This part is the floor of a carriage that slides 200 mm to each side on a fork-mounted lifter and carries its boom. x runs forward from the fork sleeves' mouths, y to the left of the middle.

- Above: the boom's foot, 171 × 70 mm, centred at x = 312; a front strut at x = 617; side struts at x = 640, reaching y = ±223.
- Cylinder brackets at x = 488 and 552, from y = 110 leftward.
- Below: two cross webs, 330 mm wide, at x = 216–231 and 700–715, and a spine between them.
- The fixed frame's top passes 2 mm beneath. Two fixed lugs rise above it at x = 494–546, from y = -370 outward, and must never be touched.
- A cable chain's bracket, 26 mm wide, sits at x = 781, y = 100–140, on M4 screws at y = 110 and 128. A cable clip's M4 is at (680, 71).
- The boom brings 6.3 kN and 11 kN·m forward about its foot.
- 40 a year, outdoors.

Everything on the carriage meets at this plate, so it is one flat piece of 10 mm S355, laser cut and welded to the webs and spine that stiffen it from below.

The side struts set the front width: their feet reach 223 mm, and the plate goes to 240. The rear needs less and stops at 215.

At full shift to the right, a straight edge at 240 mm would reach y = -440 and run into the fixed lugs, which begin at -370. A bay therefore cuts the right edge back to 150 mm. At full shift it stops at -350, 20 mm short of the lugs, and its front side also clears them by 20 mm. The bay's inner corners have 20 mm radii.

A tongue on the front edge reaches x = 796 to carry the chain's bracket, which saves a separate arm. The three M4 holes are tapped directly in the plate.

CAD program (FreeCAD, mm):

```python
"""Carriage deck."""

import math

import FreeCAD as App
import Part
from FreeCAD import Vector

SHIFT_X = 520
LUG_T = 12
LUG_GAP = 28
CARRIAGE_X0, CARRIAGE_X1, CARRIAGE_T = 205, 728, 10
CARRIAGE_REAR_W, CARRIAGE_FRONT_W, CARRIAGE_WAIST = 215, 240, 150
CHAIN_X = 781
CHAIN_Y = 140
CHAIN_W = 26
CHAIN_END_L = 40
CHAIN_SCREWS = (-30, -12)
CLIP_REACH = 16
DECK_CLIP = (680, 55)


def outline(*corners):
    """A face through corners (x, y, radius); the third number rounds that corner."""
    points = [Vector(x, y, 0) for x, y, radius in corners]
    arcs = []
    for i, (x, y, radius) in enumerate(corners):
        corner = points[i]
        back = (points[i - 1] - corner).normalize()
        ahead = (points[(i + 1) % len(points)] - corner).normalize()
        half = back.getAngle(ahead) / 2
        reach = radius / math.tan(half)
        middle = (back + ahead).normalize() * (radius / math.sin(half) - radius)
        arcs.append((corner + back * reach, corner + middle, corner + ahead * reach))
    edges = []
    for i, arc in enumerate(arcs):
        edges.append(Part.LineSegment(arcs[i - 1][2], arc[0]).toShape())
        edges.append(Part.Arc(*arc).toShape())
    return Part.Face(Part.Wire(edges))


CHAIN_HOLES = [(CHAIN_X, CHAIN_Y + y) for y in CHAIN_SCREWS]
DECK_TAPS = CHAIN_HOLES + [(DECK_CLIP[0], DECK_CLIP[1] + CLIP_REACH)]

notch = LUG_GAP / 2 + LUG_T + 20  # passes the rod's lugs at full shift
tip, root = CHAIN_X + CHAIN_W / 2 + 2, CHAIN_Y - CHAIN_END_L - 5
tongue = [(CARRIAGE_X1, root, 10), (tip, root, 2), (tip, CHAIN_Y, 2), (CARRIAGE_X1, CHAIN_Y, 10)]  # draws the energy chain
part = outline(
    (CARRIAGE_X0, -CARRIAGE_REAR_W, 10), (SHIFT_X - 3 * notch, -CARRIAGE_REAR_W, 10), (SHIFT_X - 2 * notch, -CARRIAGE_WAIST, 20), (SHIFT_X + notch, -CARRIAGE_WAIST, 20),
    (SHIFT_X + notch, -CARRIAGE_FRONT_W, 10), (CARRIAGE_X1, -CARRIAGE_FRONT_W, 10), *tongue, (CARRIAGE_X1, CARRIAGE_FRONT_W, 10), (SHIFT_X - 2 * notch, CARRIAGE_FRONT_W, 10),
    (SHIFT_X - 3 * notch, CARRIAGE_REAR_W, 10), (CARRIAGE_X0, CARRIAGE_REAR_W, 10)).extrude(Vector(0, 0, CARRIAGE_T))
for x, y in DECK_TAPS:
    part = part.cut(Part.makeCylinder(2, CARRIAGE_T + 2, Vector(x, y, -1)))  # M4

result = part
Part.show(result)
```
